Users pull spray tips from a rubber holder and push them into a coupler with wet fingers. This collar is the handle of the detergent tip. It must be told from three others, whose collars are 9 mm high, by colour and by feel.

Measure from the holder's rubber face, on which the collar rests. It is flat to 28 mm across, and a bevel 1 mm deep widens it to 30 mm. The steel tip has a knurl of 12.1 mm from 0.5 to 7.7 mm up and ends at 8 mm. Its spray opening is 5 mm wide and lies 3 mm up. From there a flat fan about 40 degrees wide leaves, and nothing may touch it.

Neighbouring tips stand 66 mm away. The collar carries no water pressure, only the pull of a hand. Detergent and sun reach it. 20,000 a year.

Height tells it apart: 17 mm against 9, in black PP, which detergent doesn't harm.

The extra height stands in the spray's way, so a window 18 x 13.6 mm is sunk from the top down to the tip's end. At the top the fan is 2.5 + 14 x tan 20° = 7.6 mm to each side, inside the window's 9 mm. The long side of the window lies along the fan.

The bore grips the knurl by a press fit. It tapers from 12.08 to 11.9 mm, so the tip starts easily and tightens as it goes in.

A solid plug 30 mm across would sink in moulding. The collar is therefore a cup: a hub of 16 mm, a skirt about 2 mm thick and a 2.5 mm cap, 32 mm across. Twenty short ribs under the cap give wet fingers a hold.

The mould parts under the cap, and a core from above forms the window.

The model, in CadQuery:

```python
"""Black collar. A knurled cup round a hub, with a window for the tip's fan."""

import cadquery as cq

TIP_TOP, COLLAR_D, COLLAR_H, SOAP_COLLAR_H, COLLAR_BORE = 8, 32, 9, 17, 12


def revolved(points):
    """A solid of revolution about z from (diameter, z) corners."""
    return (
        cq.Workplane("XZ")
        .polyline([(d / 2, z) for d, z in points])
        .close()
        .revolve(360, (0, 0, 0), (0, 1, 0))
    )


def box_outline(width, depth, radius):
    return cq.Sketch().rect(width, depth).vertices().fillet(radius)


height = SOAP_COLLAR_H

rim = height - 2.5
collar = revolved([(0, 0), (16, 0), (16.6, rim), (25.4, rim), (26, 0), (29.4, 0), (30, rim), (COLLAR_D, rim), (COLLAR_D - 0.2, height - 0.6), (COLLAR_D - 1.4, height), (0, height)])

knurls = (
    cq.Workplane("XY", origin=(0, 0, rim))
    .polarArray(14.95, 0, 360, 20)
    .rect(1.9, 2.2)
    .extrude(-6, taper=1)
)
surround = (
    cq.Workplane("XY", origin=(0, 0, rim))
    .placeSketch(box_outline(22, 17.6, 2))
    .extrude(TIP_TOP - 2 - rim, taper=1)
)
window = (
    cq.Workplane("XY", origin=(0, 0, height))
    .placeSketch(box_outline(18, 13.6, 1))
    .extrude(TIP_TOP - height, taper=2)
)
bore = revolved([(0, 0), (COLLAR_BORE + 0.08, 0), (COLLAR_BORE - 0.1, COLLAR_H), (0, COLLAR_H)])

result = collar.union(knurls).union(surround).cut(window).cut(bore)
```
